- Open-topped case carrying a slide-in cleanroom controller; 200 a year, no welding.
- Datum, mm: x from centreline, y behind front face, z above underside.
- Lid: underside z=50.4; M3 screws (±146.5,101), (±146.5,329.6); front edge tucks in.
- Front panel: 6-32 screws x=±146.2, z=27.4; passage 267×38 at (-0.5,26.4).
- Rear, y=427 (x,z): C14 (-111.5,30); shell-17 circular (114.5,25); DD-50 (43.4,13); DB-25 (65.2,37); DA-15 (16,37); M20 (-24,23.6). Plugs pull 50 N.
- Left (y,z): M4 (178.5,41.5), (201.5,24.3); flush Ø4.4 (11.7,40.7); M3 (26.25,22), (210.75,22).
- Floor M3 (x,y): rectangles 130×100 at (68,175), 130×80 at (68,310), 76×80 at (-97,308), 99×40 at (-52,90); points (-124,190), (-12,190), (-134,362), (-42,362), (-72±21.7,405), (-30,48), (-26,275), (-26,340), (14,378), (76,378), (-10,310).
- Floor M4: (-94,182±23.8), (-44,182±23.8), (-140,405), (138,372), (10,36).

One sheet of 304, 1.2 mm thick, is laser cut, folded and passivated, so there is no paint to flake. It makes a pan 304.8 mm wide.

With welding ruled out, the side walls carry 14 mm tabs that turn in behind the end walls. The front panel's rivet nuts clamp wall and tab together. The rear tabs back the wall when plugs are pushed in, and their upper corners are chamfered to swing in under the rear lip.

The front wall rises to 53 mm and turns back 5.5 mm, which leaves a slot for the lid's edge. A similar lip stiffens the rear wall. The top flanges are 11.4 mm wide and run only from 75 to 355 mm, enough to take the lid's screws. The bends between floor and side walls stop 6 mm short of each end, so the bending punch passes between the 5.5 mm lips.

Floor holes are sized for pressed-in standoffs and studs, which keeps the underside flush for sliding. Lid and panel holes are countersunk for flush rivet nuts. Inside bend radii equal the thickness.

The part in CadQuery (millimetres):

```python
"""Chassis."""

import cadquery as cq

WIDTH, DEPTH, HEIGHT, WALL = 304.8, 427, 50.4, 1.2  # inside bend radius: one thickness
RELIEF, SEAM, CORNER_W = 3, 0.2, 14  # corners lapped by tabs, not welded
CORNER_Y, RELIEF_L = (WALL + SEAM, DEPTH - WALL - 0.5), 6  # the punch for the side walls passes between the lips
CORNER_LEAD = 8  # the rear tabs are chamfered to swing in under the lip
FLANGE_W, FLANGE_Y = 11.4, (75, 355)  # top flanges for the cover screws
LIP_W, LIP_TOP, REAR_H = 5.5, 53, 50  # the cover goes under the front lip; a lip stiffens the rear wall too
OPENING_X, OPENING_W, OPENING_H = -0.5, 267, 38  # window behind the bezel
STOP_HOLES, STOP_HOLE_D = [(178.5, 41.5), (201.5, 24.3)], 5  # left wall: y, z
SUNK_HOLE, SUNK_HOLE_D, SUNK_D = (11.7, 40.7), 4.4, 6
WALL_STUD_Y, WALL_STUD_SPAN, WALL_STUD_Z = 118.5, 184.5, 22
CLINCH_M3 = 4.2
CLINCH_M35 = 4.75
CLEAR_M35 = 3.9
COVER_NUT_D, CORNER_NUT_D, NUT_SINK = 5, 5.5, 0.4  # blind rivet nuts, set from outside after folding
COVER_SCREWS = [(x, y) for x in (-146.5, 146.5) for y in (101, 329.6)]
MID = 27.4
FRONT_SCREWS = [(-146.2, 0), (146.2, 0)]
INLET = (-111.5, 30)
INLET_CUT = (27.5, 20)
INLET_SPAN = 40
HEATER, HEATER_CUT_D, HEATER_SPAN = (114.5, 25), 30.7, 28.6  # circular plastic connector, shell 17
HOST, HOST_SPAN = (65.2, 37), 47.04  # IEC 60807-3 DB-25
DRIVE, DRIVE_SPAN = (16, 37), 33.32  # IEC 60807-3 DA-15
MACHINE, MACHINE_SPAN = (43.4, 13), 61.11  # IEC 60807-3 DD-50
D_CUTS = [(HOST, HOST_SPAN, 11.2), (DRIVE, DRIVE_SPAN, 11.2), (MACHINE, MACHINE_SPAN, 13)]  # place, span, height
D_CUT_INSET = 5.6
D_HOLE_D = 3.1
PORT = (-24, 23.6)
PORT_D = 20.6


def pair(at, span):
    return [(at[0] + s * span / 2, at[1]) for s in (-1, 1)]


def corners(at, w, h):
    return [(at[0] + i * w / 2, at[1] + j * h / 2) for i in (-1, 1) for j in (-1, 1)]


PCB_INSET = 5
PROCESSOR, PROCESSOR_SIZE = (68, 175), (140, 110)
IO, IO_SIZE = (68, 310), (140, 90)
MAINS, MAINS_SIZE = (-97, 308), (86, 90)
SUPPLY, SUPPLY_HOLES = (-52, 90), (99, 40)
RELAYS, RELAY_SPAN = [(-94, 182), (-44, 182)], 47.6
CUTOUT, CUTOUT_SPAN = (-72, 405), 43.4  # opens both heaters, should a solid-state relay fail shorted
EARTHS = [(-140, 405), (138, 372), (10, 36)]
TIE_MOUNTS = [(-30, 48, 0), (-26, 275, 90), (-26, 340, 90), (14, 378, 0), (76, 378, 0), (-10, 310, 90)]  # x, y, heading of the bundle
GUARD_POSTS = [(-124, 190), (-12, 190), (-134, 362), (-42, 362)]


def board_holes(at, size):
    return corners(at, size[0] - 2 * PCB_INSET, size[1] - 2 * PCB_INSET)


BOARD_POSTS = board_holes(PROCESSOR, PROCESSOR_SIZE) + board_holes(IO, IO_SIZE) + board_holes(MAINS, MAINS_SIZE)
FLOOR_POSTS = BOARD_POSTS + GUARD_POSTS
MOUNT_STUDS = [(x, y) for x, y, _ in TIE_MOUNTS]
SUPPLY_STUDS = corners(SUPPLY, *SUPPLY_HOLES)
RELAY_STUDS = [(x, y + s * RELAY_SPAN / 2) for x, y in RELAYS for s in (-1, 1)]
CUTOUT_STUDS = pair(CUTOUT, CUTOUT_SPAN)
WALL_STUDS = pair((WALL_STUD_Y, WALL_STUD_Z), WALL_STUD_SPAN)
HEATER_SCREWS = corners(HEATER, HEATER_SPAN, HEATER_SPAN)


def window(w, h, r):
    return cq.Sketch().rect(w, h).vertices().fillet(r)


def folded(plane, points, t):
    """Section of a sheet whose outside follows the points, bent at a radius of one thickness."""
    v = [cq.Vector(*point) for point in points]
    runs = [(b - a).normalized() for a, b in zip(v, v[1:])]
    # each bend, a left turn: centre, direction before, direction after
    bends = [(c + (b - a) * (2 * t), a, b) for c, a, b in zip(v[1:], runs, runs[1:])]
    section = plane.moveTo(*points[0])
    for c, a, b in bends:
        section = section.lineTo(*(c - b * (2 * t)).toTuple()[:2])
        section = section.tangentArcPoint((c + a * (2 * t)).toTuple()[:2], relative=False)
    section = section.lineTo(*points[-1]).lineTo(*(v[-1] - runs[-2] * t).toTuple()[:2])
    for c, a, b in reversed(bends):
        section = section.lineTo(*(c + a * t).toTuple()[:2])
        section = section.tangentArcPoint((c - b * t).toTuple()[:2], relative=False)
    return section.lineTo(*(v[0] + runs[1] * t).toTuple()[:2]).close()


x, (near, far) = WIDTH / 2, CORNER_Y

# floor and side walls with their top flanges
p = folded(
    cq.Workplane("XZ"),
    [(FLANGE_W - x, HEIGHT), (-x, HEIGHT), (-x, 0), (x, 0), (x, HEIGHT), (x - FLANGE_W, HEIGHT)],
    WALL,
).extrude(-DEPTH)
for end, flange_end in zip((0, DEPTH), FLANGE_Y):
    p = p.cut(cq.Workplane(origin=(0, end, HEIGHT)).box(WIDTH, 2 * abs(flange_end - end), 2 * RELIEF))
    p = p.cut(cq.Workplane(origin=(0, end, 0)).box(WIDTH, 2 * RELIEF_L, HEIGHT, centered=(True, True, False)))

# the tabs back the end walls; the bezel's nuts rivet the front ones
tabs = (
    folded(
        cq.Workplane("XY", origin=(0, 0, RELIEF)),
        [(x - CORNER_W, near), (x, near), (x, far), (x - CORNER_W, far)],
        WALL,
    )
    .extrude(HEIGHT - 2 * RELIEF)
    .edges(cq.selectors.NearestToPointSelector((x - CORNER_W, far - WALL / 2, HEIGHT - RELIEF)))
    .chamfer(CORNER_LEAD)
    .mirror("YZ", union=True)
)

# front and rear walls with their lips
ends = folded(
    cq.Workplane("YZ"),
    [(LIP_W, LIP_TOP), (0, LIP_TOP), (0, 0), (DEPTH, 0), (DEPTH, REAR_H), (DEPTH - LIP_W, REAR_H)],
    WALL,
).extrude(x - WALL - SEAM, both=True)
ends = ends.cut(cq.Workplane().pushPoints(pair((0, DEPTH / 2), WIDTH)).box(2 * RELIEF, DEPTH, 2 * RELIEF))

p = p.union(tabs).union(ends)

# floor: seats of the pressed-in fasteners
p = (
    p.copyWorkplane(cq.Workplane("XY"))
    .pushPoints(FLOOR_POSTS).circle(CLINCH_M3 / 2).cutBlind(WALL)
    .pushPoints(SUPPLY_STUDS + MOUNT_STUDS + CUTOUT_STUDS).circle(3 / 2).cutBlind(WALL)
    .pushPoints(RELAY_STUDS + EARTHS).circle(4 / 2).cutBlind(WALL)
)

# front
p = (
    p.copyWorkplane(cq.Workplane("XZ"))
    .pushPoints([(OPENING_X, MID - 1)])
    .placeSketch(window(OPENING_W, OPENING_H, 2))
    .cutBlind(-WALL)
)

# rear
p = (
    p.copyWorkplane(cq.Workplane("XZ", origin=(0, DEPTH, 0)))
    .pushPoints([INLET]).placeSketch(window(*INLET_CUT, 1)).cutBlind(WALL)
    .pushPoints(pair(INLET, INLET_SPAN)).circle(CLINCH_M35 / 2).cutBlind(WALL)
    .pushPoints([HEATER]).circle(HEATER_CUT_D / 2).cutBlind(WALL)
    .pushPoints(HEATER_SCREWS).circle(CLEAR_M35 / 2).cutBlind(WALL)
    .pushPoints([PORT]).circle(PORT_D / 2).cutBlind(WALL)
)
for at, span, h in D_CUTS:
    p = (
        p.pushPoints([at]).placeSketch(window(span - D_CUT_INSET, h, 2.5)).cutBlind(WALL)
        .pushPoints(pair(at, span)).circle(D_HOLE_D / 2).cutBlind(WALL)
    )

# left wall
p = (
    p.copyWorkplane(cq.Workplane("YZ", origin=(-x, 0, 0)))
    .pushPoints(STOP_HOLES).circle(STOP_HOLE_D / 2).cutBlind(WALL)
    .pushPoints(WALL_STUDS).circle(3 / 2).cutBlind(WALL)
)

# countersunk holes
p = (
    p.copyWorkplane(cq.Workplane("XY", origin=(0, 0, HEIGHT)))
    .pushPoints(COVER_SCREWS)
    .cskHole(COVER_NUT_D, COVER_NUT_D + 2 * NUT_SINK, 90, WALL)
    .copyWorkplane(cq.Workplane("XZ", origin=(0, 0, MID)))
    .pushPoints(FRONT_SCREWS)
    .cskHole(CORNER_NUT_D, CORNER_NUT_D + 2 * NUT_SINK, 90, near + WALL)
    .copyWorkplane(cq.Workplane("ZY", origin=(-x, *SUNK_HOLE)))
    .pushPoints([(0, 0)])
    .cskHole(SUNK_HOLE_D, SUNK_D, 90, WALL)
)

result = p
```
